Background: the thin upper shell of a patrol robot hangs on two steel hoops, and each hoop has two sloping legs like this one.

Requirements, measured from the robot's centre plane and the floor:
- Below, the leg joins an upright steel tube, 30 mm square, whose axis stands at 375 mm and ends at 885.6 mm height.
- Above, it joins a level tube of the same size, whose axis is at 1,371 mm height; the axes meet at 127.7 mm.
- It runs parallel to the shell, at 27 degrees from upright. Its outer face lies 12 mm inside the shell's skin and takes a flat mounting plate along its length.
- A person may shove the shell with 500 N near the top; assume that one hoop takes it all.
- The joints must keep out damp.
- Twelve a year.

Tube of the neighbours' size lets the corners meet edge to edge, so I take 30 x 30 mm square S235 with a 3 mm wall and saw it to length. A flat outer face also suits the mounting plate, which a round tube wouldn't.

With 250 N on each leg, a shove from front or rear has the leg's whole 545 mm as its lever, so the bending moment is at most 136 Nm. With its rounded corners the section's modulus is about 2,480 mm3, so the stress is 55 MPa, well under the steel's 235.

Between the joints the axis measures 544.8 mm. Each end is cut at half the angle of its corner: 13.5 degrees at the knee and 31.5 at the head. Mitred like that, the tubes close each other's ends once welded all round, and no caps are needed. Both corners turn inward, so the two cuts lean opposite ways and the outer face is about 26 mm longer than the inner.

CAD program (CadQuery, mm):

```python
"""Hoop leg. It lies along x, with the middle of its knee joint at 0 and its outer face toward -y."""

from math import cos, radians, tan
import cadquery as cq

SHEET = 3
RAIL_LOW = 728
DECK_T = 6
DECK_Z = RAIL_LOW + DECK_T
SIDE_X = 454
SIDE_Z = 790
SIDE_LEAN = 27
ROOF_Z = 1423
SHELL_SHIM = 4
TUBE = 30
STUB_X = 390
SEAT_T = 5
FOOT_T = 8
HOOP_TOP = ROOF_Z - SHEET - SHELL_SHIM - TUBE


def side_x(z, proud=0):
    """Half the width of the upper shell at height z."""
    return SIDE_X + proud / cos(radians(SIDE_LEAN)) - (z - SIDE_Z) * tan(radians(SIDE_LEAN))


def box_tube(size, length, start=0, end=0):
    """Square tube with a 3 mm wall along x from 0, its ends mitred about z."""
    section = cq.Workplane("YZ", origin=(-size, 0, 0))
    bore_size = size - 2 * SHEET
    bore = section.rect(bore_size, bore_size).extrude(length + 2 * size).edges("|X").fillet(4 - SHEET)
    tube = section.rect(size, size).extrude(length + 2 * size).edges("|X").fillet(4).cut(bore)

    start_run, end_run = size * tan(radians(start)), size * tan(radians(end))
    mitred = (
        cq.Workplane("XY")
        .polyline([(-start_run, -size), (length - end_run, -size), (length + end_run, size), (start_run, size)])
        .close()
        .extrude(size, both=True)
    )
    return tube.intersect(mitred)


HOOP_IN = SHEET + SHELL_SHIM + SEAT_T + TUBE / 2  # from the shell's skin to the middle of a leg
STUB_AT = cq.Vector(STUB_X - TUBE / 2, 0, DECK_Z + FOOT_T)
HOOP_KNEE = cq.Vector(STUB_AT.x, 0, SIDE_Z + (side_x(SIDE_Z, -HOOP_IN) - STUB_AT.x) / tan(radians(SIDE_LEAN)))
HOOP_HEAD = cq.Vector(side_x(HOOP_TOP - TUBE / 2, -HOOP_IN), 0, HOOP_TOP - TUBE / 2)
LEG_L = (HOOP_HEAD - HOOP_KNEE).Length
KNEE_MITRE, HEAD_MITRE = SIDE_LEAN / 2, (90 - SIDE_LEAN) / 2

result = box_tube(TUBE, LEG_L, KNEE_MITRE, -HEAD_MITRE)
```
